Design the piece that holds a flat 32 mm stirrer motor inside a round well, so that motor and magnet hub can be lifted out together from above. The well has a shoulder between a 38 mm bore below and a 49 mm bore above, with M2.5 threads in it on a 21.5 mm radius at 90°, 210° and 330°. The motor hangs below the shoulder; it has a 10 mm pilot, 1.5 high, and three M3 threads on a 22 mm circle at 0°, 120° and 240°. Its hub has a 16 mm boss starting 5 mm above the shoulder and a 34 mm disc starting at 11. The motor weighs 70 g and gives 25 mN m at up to 2,000 rpm, and the magnets pull the hub up with about 4.5 N. We build 240 a year.

The loads are a few newtons, so centring and access decide the shape. A plain disc does the job: 48.9 mm across, 4 mm thick, with a 10 mm reamed bore for the motor's pilot. In the 49 mm bore it can shift only 0.05 mm off centre.

The hub's boss turns 1 mm above the disc, so the three motor screws must lie flush. They are countersunk M3, and the countersinks leave 2.25 mm of metal beneath.

The three M2.5 screws that hold the disc on the shoulder sit at 21.5 mm radius. With 4.5 mm heads their inner edges are at 19.25, clear of the hub disc's 17 mm radius by 2.25 mm. A driver reaches them with the hub fitted, so the drive comes out whole.

Turning 6061 makes the bore and rim true to each other. The screw holes are drilled in a jig.

CAD program (CadQuery, mm):

```python
"""Motor mount. Motor and hub are fitted to it on the bench; three screws beside the hub hold the whole drive on the well's shoulder"""

import cadquery as cq

CLEAR = {2: 2.4, 2.5: 2.7, 3: 3.4, 4: 4.5, 5: 5.5}  # clearance holes for metric threads, by thread diameter
SINK_RATIO = 2.3  # countersinks for ISO 10642, in thread diameters
EDGE = 0.5  # broken edges and lead-ins
MOTOR_PILOT = 10
MOTOR_PCD = 22
HUB_ROOM = 49
MOUNT_T = 4
MOUNT_PLAY = 0.1
MOUNT_SCREW_R = 21.5
LEAD_ANGLE = 150

mount = (
    cq.Workplane("XY")
    .circle((HUB_ROOM - MOUNT_PLAY) / 2)
    .extrude(MOUNT_T)
    .faces("<Z").edges().chamfer(EDGE)
    .faces(">Z").edges().chamfer(0.3)
    .faces(">Z").workplane(origin=(0, 0, MOUNT_T))
    .hole(MOTOR_PILOT)
    .faces(">Z").workplane(origin=(0, 0, MOUNT_T))
    .polarArray(MOTOR_PCD / 2, 0, 360, 3)
    .cskHole(CLEAR[3], SINK_RATIO * 3, 90)
    .faces(">Z").workplane(origin=(0, 0, MOUNT_T))
    .polarArray(MOUNT_SCREW_R, LEAD_ANGLE + 60, 360, 3)
    .hole(CLEAR[2.5])
)

result = mount
```
